The lowest joint of a lamp's arm needs a housing in two halves that meet at its middle plane. Yours is the rear half. Positions are x forward, which is to the right as seen from the front half, and y up, in mm, from the outer link's pivot; depths are from the middle plane.

Steel plates lie at 8 to 10 mm depth, with a 6.4 mm hole at (−16, −29) and a 3.2 mm hole at (13, −33). Pivot screws reach 14.9 mm. Links up to 11.8 mm deep leave upward and swing between 80 and 109 degrees, on pivots at (0, 0) and (19.4, −10.3), with backs 8 mm from the pivots. A swivel pin 15 mm wide leaves below at x = −21.5, and its washer lies at y = −56.

The mains cord enters at (−3, −36.5) through a grommet for a 9 mm hole in a 2 mm wall. A 2.9 x 22 tapping screw comes through the front half at the 6.4 mm hole, its head seated 14 mm in front of the middle. Splices inside must stay out of reach. 20,000 a year.

The half has to insulate, clear moving links and hold on by a single screw. ABS, injection moulded, gives all of that in one piece, with 2 mm walls and 1 degree of draft.

It is 17.5 mm deep. The inside, at 15.5 mm, clears the pivot screws by 0.6 mm. The opening for the links follows their sweep and reaches 12.4 mm deep, so they have 0.6 mm at the side and the side wall stays whole. A notch 15.8 mm wide lets the swivel pin out, and the lower edge at −55 runs 1 mm above the washer.

A 6 mm boss passes through the plate's larger hole to the middle plane. The screw enters it by 8 mm. One screw would let the cover turn, so a 3 mm peg enters the smaller hole, and a small rib beside it rests on the plate. The wall has the 9 mm hole for the grommet. The outer edge is rounded by 3 mm.

CAD program (CadQuery, mm):

```python
"""Foot cover back."""

import math
import cadquery as cq

WALL, DRAFT = 2, 1


def polar(r, angle):
    return cq.Vector(r * math.cos(math.radians(angle)), r * math.sin(math.radians(angle)))


POST_X = -84.5
POST_TOP = 77.5
PIN_HEAD = (15, 23.5)
PIN_Z = POST_TOP + 1.5
SPACING = 22
BACK = 8
LOWER_SET = 152  # the way from the inner pivot to the outer one
SHEET, PLATE_T, PLATE_GAP, NYLON_T = 1, 2, 16, 0.8
PLATE_OUT = PLATE_GAP / 2 + PLATE_T
END_OUT = PLATE_OUT + NYLON_T + SHEET
INNER_EDGE = 11.5
SPACER_D = 7
CLOSED = math.degrees(math.asin((INNER_EDGE + SPACER_D / 2) / SPACING))  # the inner link meets a spacer
LOWER_RANGE = (80, LOWER_SET - CLOSED)
LOWER_B = polar(-SPACING, LOWER_SET)
FOOT = (-63, 135)  # the outer link's pivot, which is this part's origin, as placed in the lamp
CORD_HOLE = 9
CORD_AT = (-3, -36.5)
COVER_HALF, COVER_EDGE, MOUTH_HALF, BOSS_D, PEG_D = 17.5, 3, END_OUT + 0.6, 6, 3
CORNERS = [(-31.5, -55, 4), (10, -55, 8), (25.5, -34, 60), (33.5, -6.5, 6), (1, 17.5, 14), (-15.5, 3, 60), (-31.5, -16, 16)]
PILOT = 2.3  # for 2.9 mm tapping screws


def outline(corners):
    """A polygon from corners (x, y, radius)."""
    sketch = cq.Sketch().polygon([c[:2] for c in corners + corners[:1]])
    for x, y, r in corners:
        sketch = sketch.reset().vertices(cq.selectors.NearestToPointSelector((x, y, 0))).fillet(r)
    return sketch.reset()


def taper(at, d, z0, z1, draft=DRAFT):
    """A round boss or core, d across at z0, that narrows by its draft toward z1."""
    h = abs(z1 - z0)
    cone = cq.Solid.makeCone(
        d / 2, d / 2 - h * math.tan(math.radians(draft)), h, cq.Vector(*at, z0), cq.Vector(0, 0, z1 - z0)
    )
    return cq.Workplane(obj=cone)


screw, peg = (-16, -29), (13, -33)
inside = COVER_HALF - WALL

# A drafted block with a round edge, and the room that lies inside it
block = cq.Workplane("XY").placeSketch(outline(CORNERS)).extrude(COVER_HALF, taper=DRAFT)
room = (
    block.faces("<Z").wires().toPending()
    .offset2D(-WALL)
    .extrude(inside, combine=False, taper=DRAFT)
    .faces(">Z").edges().fillet(COVER_EDGE - WALL)
)
half = block.faces(">Z").edges().fillet(COVER_EDGE).cut(room)

# What the two lower links sweep
p = polar(BACK + 1, LOWER_RANGE[1] + 90)
q = LOWER_B + polar(BACK + 1, LOWER_RANGE[0] - 90)
mouth = (
    cq.Workplane("XY")
    .polyline([p, q, q + polar(70, LOWER_RANGE[0]), p + polar(70, LOWER_RANGE[1])])
    .close()
    .extrude(MOUTH_HALF, taper=DRAFT)
)
pin_slot = (
    cq.Workplane("XY", origin=(POST_X - FOOT[0], PIN_Z - FOOT[1], 0))
    .rect(PIN_HEAD[0] + 0.8, 8)
    .extrude(PLATE_OUT + 0.4, taper=DRAFT)
)
half = half.cut(mouth).cut(pin_slot)

# Peg with its rib
rib = (
    cq.Workplane(cq.Plane(origin=(*peg, inside), xDir=(1, 0, 0), normal=(0, 0, -1)))
    .rect(PEG_D + 3, 1.3)
    .extrude(inside - PLATE_OUT, taper=DRAFT)
)
half = half.union(taper(peg, PEG_D + 0.1, inside, PLATE_GAP / 2)).union(rib)

# Screw boss
half = half.union(taper(screw, BOSS_D, inside, 0, 0.5)).cut(taper(screw, PILOT + 0.1, 0, inside, 0.5))

# Cord hole
half = half.cut(cq.Workplane("XY", origin=(*CORD_AT, inside)).circle(CORD_HOLE / 2).extrude(WALL))

result = half.mirror("XY")
```
